On the front of a stone saw's blade hood, a 150 mm opening in 2 mm stainless sheet lies over the spindle's turning nose, which ends 10 mm behind the sheet's outer face. This piece closes the opening for good and should keep at least 30 mm of air in front of the nose. The sheet offers a flat land from the opening out to 198 mm diameter.

Two stiffening ribs, 15 mm wide, run in along the sheet and end 1.5 mm short of the piece's flank, up to 36 mm high. In front of the sheet 60 mm are free. Water and slurry strike it from inside. 60 a year.

A round shell at 60 a year is a job for spinning: one turned former is enough, where a pressing die would never pay. The material is 304 at 1.5 mm, which stands the slurry bare and welds to the stainless sheet.

It is a flat-bottomed cup, 48 mm high. With the nose 10 mm behind the sheet, that leaves 48 + 10 - 1.5, or about 56 mm of air in front of it, and 12 mm of the free space outside.

The rim is 190 mm across, so it lands on the sheet outside the 150 mm opening and inside the 198 mm land, with room for a weld. The flank narrows to 162 mm at the floor, a slope of 16 degrees, which lets the cup come off its former and follows the slant of the ribs' ends, 1.5 mm clear of them. The floor's edge is rounded to 6 mm inside.

A 10 mm hole through the flank, centred 8 mm from the rim, drains the cup. The cup's axis lies level, and at the rim its flank dips 18 mm below the opening's lower edge, so without the hole slurry would stand there and set. The hole leaves 3 mm of flank beside the weld, and on that slope the water left behind it is only 3 x tan 16°, or 0.9 mm, deep. The cup must be welded on with the hole at the bottom.

The model, in FreeCAD:

```python
"""Hood boss. A spun cup over the blade nut; its floor lies at z = 0."""

import math

import FreeCAD as App
import Part
from FreeCAD import Vector

BOSS_R = 95
BOSS_H = 48
BOSS_PROFILE = [(0, 0), (BOSS_R - 14, 0), (BOSS_R, BOSS_H)]
BOSS_T = 1.5
BOSS_BEND = 6
DRAIN_D = 10
DRAIN_INSET = 8  # from the rim to the hole's centre

middle, corner, rim = [Vector(x, 0, z) for x, z in BOSS_PROFILE]
slope = math.atan2(rim.z - corner.z, rim.x - corner.x)
outer_bend = BOSS_BEND + BOSS_T
bend_centre = Vector(corner.x - outer_bend * math.tan(slope / 2), 0, outer_bend)


def bend_points(radius):
    """Start, middle and end of the bend's arc, from the floor to the wall."""
    return [bend_centre + Vector(math.sin(a), 0, -math.cos(a)) * radius for a in (0, slope / 2, slope)]


outer = bend_points(outer_bend)
inner = bend_points(BOSS_BEND)
inner_middle = middle + Vector(0, 0, BOSS_T)
inner_rim = rim - Vector(BOSS_T / math.sin(slope), 0, 0)

section = Part.Wire([
    Part.LineSegment(middle, outer[0]).toShape(),
    Part.Arc(*outer).toShape(),
    Part.LineSegment(outer[2], rim).toShape(),
    Part.LineSegment(rim, inner_rim).toShape(),
    Part.LineSegment(inner_rim, inner[2]).toShape(),
    Part.Arc(*inner[::-1]).toShape(),
    Part.LineSegment(inner[0], inner_middle).toShape(),
    Part.LineSegment(inner_middle, middle).toShape(),
])
boss = Part.Face(section).revolve(Vector(0, 0, 0), Vector(0, 0, 1), 360)

# The drain, toward -X; that side is welded on at the bottom
drain = Part.makeCylinder(DRAIN_D / 2, BOSS_R, Vector(0, 0, BOSS_H - DRAIN_INSET), Vector(-1, 0, 0))

result = boss.cut(drain)
Part.show(result)
```
